The head of our toy robot sits fixed on its body, looking straight ahead. Design the piece between them.

Body and head are each split on the plane y = 0, and their halves close round the neck from front and rear. Datum: the body's seat face, on the neck's axis, z up.

The body's seat faces down at z = 0, the head's faces up at z = 6.4. Both have an 8.2 mm hole on the axis. Behind each seat lies a groove along y, 9.8 wide and 1.35 high, closed by lips that leave 7.6 mm open. These sizes hold at y = 0; from there the groove's faces lean in by 1°. In the head's rear half the shell ends the seat 5.3 mm behind the axis.

A child pulls the head sideways with 10 N at its top, 36 mm above the datum. The head must neither turn nor rattle. The neck shows between head and body, and is black. We make 200,000 a year.

The neck has to carry 10 N × 36 mm = 360 N·mm, key the head and take up the play of two moulded seats.

It is a hollow spool in black ABS. The barrel is 8 mm outside with a bore that tapers upward from about 5.6, so the bending stress is 360 / 38 = 9 MPa. The bore keeps the wall near 1.2 mm, like the flanges, and avoids sink marks on the visible barrel.

Each flange is 11 mm across with two flats 9.6 apart. The flats run along the 9.8 mm groove and stop the head from turning.

A plain upper flange wouldn't clear the head: its lower edge would reach 5.5 mm behind the axis, where the shell ends the seat at 5.3, so they would overlap by 0.2 mm. The inner edges of both flanges therefore have a 0.4 mm chamfer on their round ends. It brings the edge to 5.1, 0.2 mm clear of the shell, and the neck fits either way up.

That fit alone would rattle. Small ribs on the flats and on the flanges' outer faces therefore stand 0.1 mm into the groove's walls. They taper toward front and rear, so the closing halves ride up on them and crush them. The mould parts through the axis, and one slide cores the bore.

The part in FreeCAD (millimetres):

```python
"""Neck. A hollow spool from its seat in the body; the flats of its flanges key it, and crush ribs take up the play of both seats."""

import math
import FreeCAD as App
import Part
from FreeCAD import Vector

FRONT, REAR = -1, 1  # the two sides of the seam, y = 0
SIDES = (1, -1)  # left, right
DRAFT = 1  # degrees, on ribs, bosses and pockets
RIB = 1.2  # inner walls
FIT = 0.1  # between pieces that locate each other
PLAY = 0.15  # where a piece is trapped between two others
NECK_D = 8
NECK_FLANGE_D = 11
NECK_FLATS = 9.6
NECK_BEVEL = 0.5  # chamfer on the flanges' round ends, measured from the seat's height at y = 0; the flanges' draft leaves 0.4 of it
NECK_LIP_W = 1
NECK_LOW, NECK_HIGH = 54.6, 61  # heights of its seats in body and head above the ground; the part's own z = 0 is the body's seat
NECK_RIB_R, NECK_CRUSH = 0.4, 0.1  # crush ribs on the flanges, and how far the seats squeeze them


def tan(degrees):
    return math.tan(math.radians(degrees))


def peg(start, way, d, length, draft=0.0):
    """A round peg or hole from start, d across there, that tapers along the way."""
    if draft:
        return Part.makeCone(d / 2, d / 2 - length * tan(draft), length, Vector(*start), Vector(*way))
    return Part.makeCylinder(d / 2, length, Vector(*start), Vector(*way))


def post(at, d, z, draft=0.0):
    return peg((*at, z[0]), (0, 0, z[1] - z[0]), d, abs(z[1] - z[0]), draft)


def flange_section(y, z):
    """A flange's outline at y, centred on height z, drawn in by the draft."""
    inset = abs(y) * tan(DRAFT)
    w, h = NECK_FLATS / 2 - inset, RIB / 2 - inset
    corners = [Vector(-w, y, z - h), Vector(w, y, z - h), Vector(w, y, z + h), Vector(-w, y, z + h)]
    return Part.makePolygon(corners + corners[:1])


length = NECK_HIGH - NECK_LOW
pieces = []
for z in (-RIB / 2, length + RIB / 2):
    for side in (FRONT, REAR):
        end = side * (NECK_FLANGE_D / 2 + 0.5)
        pieces.append(Part.makeLoft([flange_section(0, z), flange_section(end, z)], True, True))

on_flat = (NECK_FLATS / 2 + FIT + NECK_CRUSH - NECK_RIB_R, RIB / 2)
under_lip = ((NECK_FLATS - NECK_LIP_W) / 2, RIB + PLAY + NECK_CRUSH - NECK_RIB_R)
for x, out in (on_flat, under_lip):
    for z in (-out, length + out):
        for s in SIDES:
            for side in (FRONT, REAR):
                pieces.append(peg((s * x, 0, z), (0, side, 0), 2 * NECK_RIB_R, NECK_FLANGE_D / 2, DRAFT))
neck = pieces[0].multiFuse(pieces[1:]).removeSplitter()

# the flanges' round ends, whose inner edges are chamfered to clear the head's shell
r, low, high = NECK_FLANGE_D / 2, -2 * RIB, length + 2 * RIB
outline = [(0, low), (r, low), (r, -NECK_BEVEL), (r - NECK_BEVEL, 0), (r - NECK_BEVEL, length), (r, length + NECK_BEVEL), (r, high), (0, high), (0, low)]
profile = Part.Face(Part.makePolygon([Vector(x, 0, z) for x, z in outline]))
neck = neck.common(profile.revolve(Vector(0, 0, 0), Vector(0, 0, 1), 360))

neck = neck.fuse(post((0, 0), NECK_D, (-RIB / 2, length + RIB / 2))).removeSplitter()
neck = neck.cut(post((0, 0), NECK_D - 2 * RIB, (-2 * RIB, length + 2 * RIB), DRAFT))

result = neck.removeSplitter()
Part.show(result)
```
